In a 12 kV cabinet, a flexible braid earths the moving shaft of the earthing switch. This part links the braid to the earth bar near the floor.

Datum: the corner between the face of a steel upright and the top of the earth bar's branch.

- The branch is copper, 40 wide, with a hole for an M10 bolt 63.5 mm out from the upright.
- The upright has two 11 mm holes, 353 and 453 mm above the branch.
- The braid's M10 lug goes on the upper of these bolts.
- Fault current: up to 20 kA for one second.
- Joints must stay sound in damp air.
- 600 a year.

Copper bar, 40 x 6 mm, matches the branch it bolts to. At 20 kA it carries 20,000 / 240 = 83 A/mm² and warms by about 40 K in one second. Beside an 11 mm hole 174 mm² remain, or 115 A/mm², but only over a short length.

The shape is an L with one bend, made the easy way across the 6 mm thickness. The short leg lies on the branch and ends 20 mm beyond its bolt. The long leg lies flat against the upright and ends 20 mm above the upper hole. One piece avoids an extra joint at the corner.

All three holes are 11 mm for M10 and are drilled in a jig after bending, so the bend's tolerance does not move them. The bare joint faces are brushed and greased against damp before bolting.

CAD program (build123d, mm):

```python
"""Earth riser. Places are the cabinet's: x from its middle, z up from under its floor.
The corner between upright and branch is at x = -353.5, z = 127; y = 0 is the middle of the bar's width."""

from build123d import *

def grid(xs, ys, centre=(0, 0)):
    return [Vector(centre) + (x, y) for x in xs for y in ys]


SKIN = 1.5
BAR_W = 40
BAR_T = 6
BAR_EDGE = 1
BAR_BEND = 10
BAR_END = 20
WIDTH = 800
HEIGHT = 2250
SIDE = WIDTH / 2 - SKIN
POST_W = 45
INNER = SIDE - POST_W
EARTH_Z = 115
BRANCH_X = -290
RISER_BOLT_Z = (480, 580)
EARTH_RISER = [(BRANCH_X + BAR_END, EARTH_Z + 2.5 * BAR_T), (BAR_T / 2 - INNER, EARTH_Z + 2.5 * BAR_T), (BAR_T / 2 - INNER, RISER_BOLT_Z[1] + BAR_END)]
PLANES = {"x": (Plane.YZ, 1), "y": (Plane.XZ, -1), "z": (Plane.XY, 1)}
REAR = (0, 1, 0)
ORIGIN = Vector(0, 0)


def circles(d, *centres):
    with BuildSketch() as sketch:
        with Locations(*centres or [ORIGIN]):
            Circle(d / 2)
    return sketch.sketch


def panels(size, *centres, r=0):
    with BuildSketch() as sketch:
        with Locations(*centres or [ORIGIN]):
            RectangleRounded(*size, r) if r else Rectangle(*size)
    return sketch.sketch


def pad(sketch, axis, start, end, mode=Mode.ADD):
    """Extrudes a sketch between two places on an axis."""
    plane, sign = PLANES[axis]
    extrude(plane.offset(sign * min(start, end)) * sketch, amount=abs(end - start), dir=plane.z_dir * sign, mode=mode)


def cut(sketch, axis="z", start=-HEIGHT, end=HEIGHT):
    pad(sketch, axis, start, end, Mode.SUBTRACT)


def bent_bar(corners):
    """Round-edged copper bar, bent the easy way along corners (x, z)."""
    with BuildPart() as piece:
        with BuildLine(Plane.XZ) as path:
            FilletPolyline(*corners, radius=BAR_BEND)
        (x0, z0), (x1, z1) = corners[:2]
        sweep(Plane((x0, 0, z0), x_dir=REAR, z_dir=(x1 - x0, 0, z1 - z0)) * panels((BAR_W, BAR_T), r=BAR_EDGE), path.wire())
    return piece.part


with BuildPart() as piece:
    add(bent_bar(EARTH_RISER))
    cut(circles(11, (BRANCH_X, 0)))
    cut(circles(11, *grid((0,), RISER_BOLT_Z)), "x")

result = piece.part
```
